A servo motor's rotor core is 56 mm long, built from 112 of these sheets and carrying eight magnet poles. That makes 2,240,000 sheets a year.

- Shaft: 24.04 mm, pressed in. Its key is 6 mm wide, stands 2.5 mm out of the shaft and is only 50 mm long.
- Magnets: flat base 20.6 mm wide, 3.5 mm thick at the middle, bonded on. A 0.25 mm band goes round them.
- The stator bore is 62.5 mm. Keep at least 0.4 mm of air.
- Magnets sit in two rows, each over half the core, turned 7.5° against each other. One sheet should serve both halves.
- The core should be in balance before any correction.
- 3600 rpm; steady flux with a ripple as the stator's teeth pass.

Thin electrical steel limits eddy currents, and this number of flat pieces calls for a progressive die. The sheet is M400-50A, 0.5 mm thick.

The outline is an octagon 54 mm across its flats. With magnet and band the radius is 27 + 3.5 + 0.25 = 30.75 mm, which leaves 0.5 mm of air. A rib 0.6 mm high at each corner leaves a flat 20.7 mm wide, so each magnet finds its angle without a jig.

The poles lie 3.75° off the keyway. Turned over, the same sheet puts them 3.75° to the other side, which gives the 7.5° between rows.

The bore is 24 mm for a 0.04 mm press fit. The keyway is 6.1 mm wide and 2.8 mm deep, so the key does not touch its bottom. Part of the keyway stays empty: the key is shorter than the core and round at its ends, and it leaves 0.3 mm above it and 0.05 mm at each side. A 2 mm hole opposite, at a radius of 17.5 mm, offsets that.

The part in FreeCAD (millimetres):

```python
"""Rotor lamination."""

from math import cos, radians, sin, tan
import FreeCAD as App
import Part
from FreeCAD import Vector

SHEET_T = 0.5
POLES = 8
STAGGER = 7.5
CORE_AF = 54
CORE_BORE = 24
CORE_RIB = 0.6
HUB_KEYWAY = (6.1, 2.8)
MAGNET_W = 20.6
COUNTER_HOLE = (2, 17.5)  # size and radius: in each sheet it offsets what the key leaves empty of the keyway


def polar(r, angle):
    return r * cos(radians(angle)), r * sin(radians(angle))


def turn(point, angle):
    c, s = polar(1, angle)
    return point[0] * c - point[1] * s, point[0] * s + point[1] * c


def corners_of(x, y):
    return [(x / 2, y / 2), (-x / 2, y / 2), (-x / 2, -y / 2), (x / 2, -y / 2)]


def outline(corners):
    """A face through corners (u, v) or (u, v, radius)."""
    points = [Vector(c[0], c[1], 0) for c in corners]
    bends = []
    for i, corner in enumerate(corners):
        p = points[i]
        if len(corner) == 3:
            radius = corner[2]
            back = (points[i - 1] - p).normalize()
            ahead = (points[(i + 1) % len(points)] - p).normalize()
            half = back.getAngle(ahead) / 2
            length = radius / tan(half)
            middle = p + (back + ahead).normalize() * (radius / sin(half) - radius)
            bends.append((p + back * length, middle, p + ahead * length))
        else:
            bends.append((p,))

    edges = []
    for i, bend in enumerate(bends):
        if len(bend) == 3:
            edges.append(Part.Arc(*bend).toShape())
        edges.append(Part.LineSegment(bend[-1], bends[(i + 1) % len(bends)][0]).toShape())
    return Part.Face(Part.Wire(edges))


def rounded_corners(x, y, radius):
    return [(*at, radius) for at in corners_of(x, y)]


def core_corners():
    """An octagon with a rib on each corner, which places the magnets; the poles lie half the stagger off the keyway."""
    flat, side = CORE_AF / 2, MAGNET_W / 2 + 0.05
    pole = [(flat + CORE_RIB, -side, 0.25), (flat, -side), (flat, side), (flat + CORE_RIB, side, 0.25)]
    return [(*turn(c, STAGGER / 2 + k * 360 / POLES), *c[2:]) for k in range(POLES) for c in pole]


CORE_KEYWAY = [(CORE_BORE / 2 + x, y, r) for x, y, r in rounded_corners(2 * HUB_KEYWAY[1], HUB_KEYWAY[0], 0.25)]

sheet = outline(core_corners()).extrude(Vector(0, 0, SHEET_T))
sheet = sheet.cut(Part.makeCylinder(CORE_BORE / 2, SHEET_T))
sheet = sheet.cut(outline(CORE_KEYWAY).extrude(Vector(0, 0, SHEET_T)))
sheet = sheet.cut(Part.makeCylinder(COUNTER_HOLE[0] / 2, SHEET_T, Vector(-COUNTER_HOLE[1], 0, 0)))

result = sheet
Part.show(result)
```
